A 12 g satellite receiver, 22 mm square, has to sit level on top of a drone's electronics, under a plastic dome. The boards below it give off radio noise. Four spacers, 20.5 mm high and 6 mm across, stand on a 30.5 mm square over a 3 mm plate with M3 threads, and the dome leaves room for a square of 44 mm. The receiver is stuck on with foam tape. Every gram counts. 60 a year.

This is a small shelf with hardly any load, so mass and the screws decide it. Aluminium sheet also puts metal between the receiver and the noisy boards, which a plastic shelf wouldn't.

I laser-cut a 40 mm square from 5052, with 4 mm corner radii and four 3.4 mm holes. It covers the 6 mm spacers fully, stays inside the dome and has a flat middle for the tape.

The sheet is 1.5 mm thick. With the 20.5 mm spacers and the 3 mm plate that makes 25 mm, so a stock M3 x 25 screw fills the plate's thread and ends flush below. The piece weighs about 6 g. Lightening holes would save a gram or two and open the screen, so I leave them out.

The model, in build123d:

```python
"""Receiver deck."""

from build123d import *

STACK_PITCH = 30.5
DECK = 40
DECK_T = 1.5
CLEAR = {3: 3.4, 4: 4.5, 5: 5.5, 6: 6.6}
CUT = Mode.SUBTRACT


def square(pitch):
    return [(x, y) for x in (-pitch / 2, pitch / 2) for y in (-pitch / 2, pitch / 2)]


def circles(points, d):
    with Locations(*points):
        Circle(d / 2, mode=CUT)


with BuildPart() as deck:
    with BuildSketch():
        RectangleRounded(DECK, DECK, 4)
        circles(square(STACK_PITCH), CLEAR[3])
    extrude(amount=DECK_T)

result = deck.part
```
